A hand lever outside a gearbox moves a fork inside it, to take a fan out of gear. This part joins the two through the wall. Datum: the fork's outer face, with the fan in gear; distances run outward.

- Fork: 6 mm thick, held by an M6 × 16 screw along the axis.
- Guide in the wall: 12 mm bore, from 47 to 94 mm. Oil seal for 12 mm: 94 to 101 mm.
- The lever works on a 6 mm cross pin at 119 mm, with its middle 11 mm off the axis.
- Travel: 32 mm outward.
- Lever force: 285 N.
- Oil inside, rain and spray chemicals outside. It may stand unmoved for months and must still slide.
- 25 per year.

Corrosion on the part that stands outside would cut the seal when the rod is pushed back in, so it is stainless 303, which also turns and taps well. Its diameter is ground to 11.94 mm: 0.06 mm of play in the guide, and a smooth surface for the seal.

The rod is 128 mm long. The fork's end has a 14 mm deep M6 thread; the screw uses 10 mm of it. The cross hole, at 119 mm, is slightly under 6 mm so that it grips the pin, and keeps 6 mm of metal to the rod's end. In gear it lies 15 mm outside the seal, and it only moves further out, so in use its edges never touch the lip. At assembly they do: the seal goes on over the rod's outer end and crosses the hole, whose edges are drawn sharp and can cut the lip. The hole must first be deburred and covered with a thin fitting sleeve; the pin is pressed in afterwards.

The lever pulls off-centre: 285 N × 11 mm = 3.1 N m, about 19 MPa in the full section and 65 MPa across the cross hole. A 1 mm chamfer on the outer end leads the rod through guide and seal.

The part in build123d (millimetres):

```python
"""Shift rod. The fork is screwed to its end at z = 0."""

from build123d import *

X = Vector(1, 0, 0)
Z = Vector(0, 0, 1)
BASE = (Align.CENTER, Align.CENTER, Align.MIN)
BEAM = 50
FAN_Y = 150
CASE_DEPTH = 100
BLOWER_T = 12
PLATE_Y = FAN_Y + CASE_DEPTH
GEAR_HALF = 74
PIN_PRESS = 0.02
SPLIT_Y = PLATE_Y + BLOWER_T + GEAR_HALF
SHIFT = 32
SLIDE_PLAY = 0.06
FORK_Z = 30
FORK_T = 6
SHIFT_ROD = (12, 128)
ROD_TAP = 14
SHIFT_PIN = (6, 24)
SHIFT_PIVOT = (150, SPLIT_Y + 108)


def at(point, z_dir=Z, x_dir=None):
    return Location(Plane(point, x_dir=x_dir, z_dir=z_dir))


def turned(profile):
    """The solid of a closed profile of (radius, z) about Z."""
    with BuildPart() as part:
        with BuildSketch(Plane.XZ):
            Polygon(*profile, align=None)
        revolve(axis=Axis.Z)
    return part.part


def bore(point, way, diameter, depth, tip=True):
    """Drills into the piece that is being built, from point along way."""
    r = diameter / 2
    add(at(point, way) * turned([(0, 0), (r, 0), (r, depth), (0, depth + 0.6 * r * tip)]), mode=Mode.SUBTRACT)


def tapped(point, way, diameter, pitch, thread, depth):
    """A blind tapped hole: the thread at its major diameter, and the core hole beyond it."""
    bore(point, way, diameter - pitch, depth)
    bore(point, way, diameter, thread, tip=False)


def cross_holes(holes):
    for z, way, diameter in holes:
        with Locations(at((0, 0, z), way)):
            Cylinder(diameter / 2, 2 * BEAM, mode=Mode.SUBTRACT)


ROD_Y = SPLIT_Y - FORK_Z + FORK_T / 2
ROD_PIN_Z = SHIFT_PIVOT[1] - SHIFT / 2 - ROD_Y

with BuildPart() as bar:
    Cylinder((SHIFT_ROD[0] - SLIDE_PLAY) / 2, SHIFT_ROD[1], align=BASE)
    chamfer(bar.edges().sort_by(Axis.Z)[-1], 1)
    tapped((0, 0, 0), Z, 6, 1, ROD_TAP, ROD_TAP + 3)
    cross_holes([(ROD_PIN_Z, X, SHIFT_PIN[0] - PIN_PRESS)])

result = bar.part
```
